The housing closes the rear of an air-driven grinding spindle. It feeds 6 bar air into the spinning shaft, and leads the turbine's spent air away. Zero is the sleeve's rear face, counting backward.

- Sleeve: 47.49 mm register, 3 mm long, ahead of zero. On a 19 mm radius, M3 holes at 0, 90, 180 and 300° and an oil duct at 150°. Twelve 5 mm exhaust holes on a 20.5 mm radius, from 15°.
- Turbine: 28 mm in diameter, 2.5 to 11.5. Its nut is 18 mm, to 19.
- Shaft tail: 5.9 mm, from 19.5 to 27, hollow, open at its end.
- Carrier round it all: 50 mm bore, air holes at 29.5, screw heads from 46. O-rings are 46 x 2.

The shaft reaches 94,000 rpm, so nothing may rub. Flow is up to 650 l/min. The oil duct needs about 35 l/min of the oiled supply air, an estimate. 100 a year.

Nothing may rub on a tail at 94,000 rpm, so air enters through a gap seal: a 6 mm reamed bore over the 5.9 mm tail, 0.05 mm clear all round for 6.5 mm. That works only if the bore is true to the sleeve, so bore and 47.5 mm register are cut in one chucking.

A groove round the outside, between two O-ring grooves, collects the carrier's air. Two 4 mm holes take it to the centre.

The turbine runs in a 32 mm chamber, 2 mm clear of its rim. Twelve slots, 3 mm wide and 6 mm deep, lead from there to the sleeve's exhaust holes.

A 0.8 mm jet from the groove meters oiled air into a 3 mm duct, which meets the sleeve's. The screws are unevenly spaced, so the housing fits only with the ducts in line.

It holds air and carries no bearing, so aluminium 6061-T6 is enough, turned, milled, drilled and anodised. It is 49.9 mm across and ends at 45, clear of the screw heads.

The model, in OpenSCAD:

```openscad
// Nozzle housing. Z counts backward from the spindle's nose: the sleeve's rear face, zero in the brief, is at SLEEVE_END = 121.

$fn = 96;
eps = 0.01;

ROTOR_END = 132.5;
TAIL_END = 140.5;
STUB_D = 6;
ROTOR_NUT_D = 18;
ROTOR_D = 28;
SLEEVE_END = 121;
REGISTER_D = 47.5;
REGISTER_Z = SLEEVE_END - 3;
EXHAUSTS = 12;
EXHAUST_R = 20.5;
AIR_Z = 150.5;
HOUSING_D = 49.9;
HOUSING_Z = REGISTER_Z + 0.5;
HOUSING_END = 166;
HOUSING_SCREW_R = 19;
CHAMBER_D = ROTOR_D + 4;
HOUSING = [[HOUSING_D, HOUSING_Z], [HOUSING_D, HOUSING_END - 1.5], [HOUSING_D - 1, HOUSING_END]];
HOUSING_BORE = [[REGISTER_D, HOUSING_Z - eps], [REGISTER_D, SLEEVE_END], [CHAMBER_D, SLEEVE_END], [CHAMBER_D, ROTOR_END + 1],
                [ROTOR_NUT_D + 2, ROTOR_END + 1], [ROTOR_NUT_D + 2, TAIL_END + 1]];
HOUSING_SEALS = [AIR_Z - 6.25, AIR_Z + 6.25];
GALLERY_D = 46;
INLET_END = AIR_Z + 4;
EXHAUST_SLOT = 3;
EXHAUST_SLOT_H = 6;
EXHAUST_RUN = [ROTOR_D / 2, EXHAUST_R + 1];
HOUSING_GROOVES = [[GALLERY_D, AIR_Z - 3.5, AIR_Z + 3.5], for (z = HOUSING_SEALS) [46.7, z - 1.25, z + 1.25]];
INLET_D = 4;
INLET_DEPTH = GALLERY_D / 2 - 1;
INLET_ANGLES = [45, 225];
HOUSING_HOLE_D = 3.4;
HOUSING_CBORE_D = 6;
HOUSING_CBORE_DEPTH = 11.5;
MIST_ANGLE = 150;
HOUSING_SCREW_ANGLES = [0, 90, 180, 300];  // uneven, so that the housing goes on only with its duct on the sleeve's
MIST_JET_D = 0.8;
HOUSING_DUCT_D = 3;

// Revolves what lies between an outline of [diameter, z] and the axis.
module turned(corners) {
    last = corners[len(corners) - 1];
    rotate_extrude()
        polygon([[0, corners[0][1]], for (c = corners) [c[0] / 2, c[1]], [0, last[1]]]);
}

// A groove cut into an outside diameter.
module groove(root, z0, z1) {
    rotate_extrude()
        translate([root / 2, z0])
            square([5, z1 - z0]);
}

// A drilled hole with its point, down from the origin.
module drill(d, depth) {
    rotate_extrude()
        polygon([[0, eps], [d / 2, eps], [d / 2, -depth], [0, -depth - 0.3 * d]]);
}

// Places a hole on a rim, towards the axis.
module on_rim(d, z, angle) {
    translate([0, 0, z])
        rotate([0, 90, angle])
            translate([0, 0, d / 2])
                children();
}

module exhaust_slot() {
    translate([0, 0, SLEEVE_END - eps])
        linear_extrude(EXHAUST_SLOT_H + eps)
            hull()
                for (r = EXHAUST_RUN)
                    translate([r, 0])
                        circle(d = EXHAUST_SLOT);
}

difference() {
    turned(HOUSING);
    turned(HOUSING_BORE);

    for (g = HOUSING_GROOVES)
        groove(g[0], g[1], g[2]);

    translate([0, 0, TAIL_END])
        rotate([180, 0, 0])
            drill(STUB_D, INLET_END - TAIL_END);

    for (k = [0 : EXHAUSTS - 1])
        rotate([0, 0, (k + 0.5) * 360 / EXHAUSTS])
            exhaust_slot();

    for (a = INLET_ANGLES)
        on_rim(GALLERY_D, AIR_Z, a)
            drill(INLET_D, INLET_DEPTH);

    for (a = HOUSING_SCREW_ANGLES)
        rotate([0, 0, a])
            translate([HOUSING_SCREW_R, 0, HOUSING_END]) {
                drill(HOUSING_HOLE_D, HOUSING_END - SLEEVE_END);
                translate([0, 0, -HOUSING_CBORE_DEPTH])
                    cylinder(d = HOUSING_CBORE_D, h = HOUSING_CBORE_DEPTH + eps);
            }

    rotate([0, 0, MIST_ANGLE])
        translate([HOUSING_SCREW_R, 0, SLEEVE_END])
            rotate([180, 0, 0])
                drill(HOUSING_DUCT_D, AIR_Z + 1 - SLEEVE_END);

    on_rim(GALLERY_D, AIR_Z, MIST_ANGLE)
        drill(MIST_JET_D, GALLERY_D / 2 - HOUSING_SCREW_R);
}
```
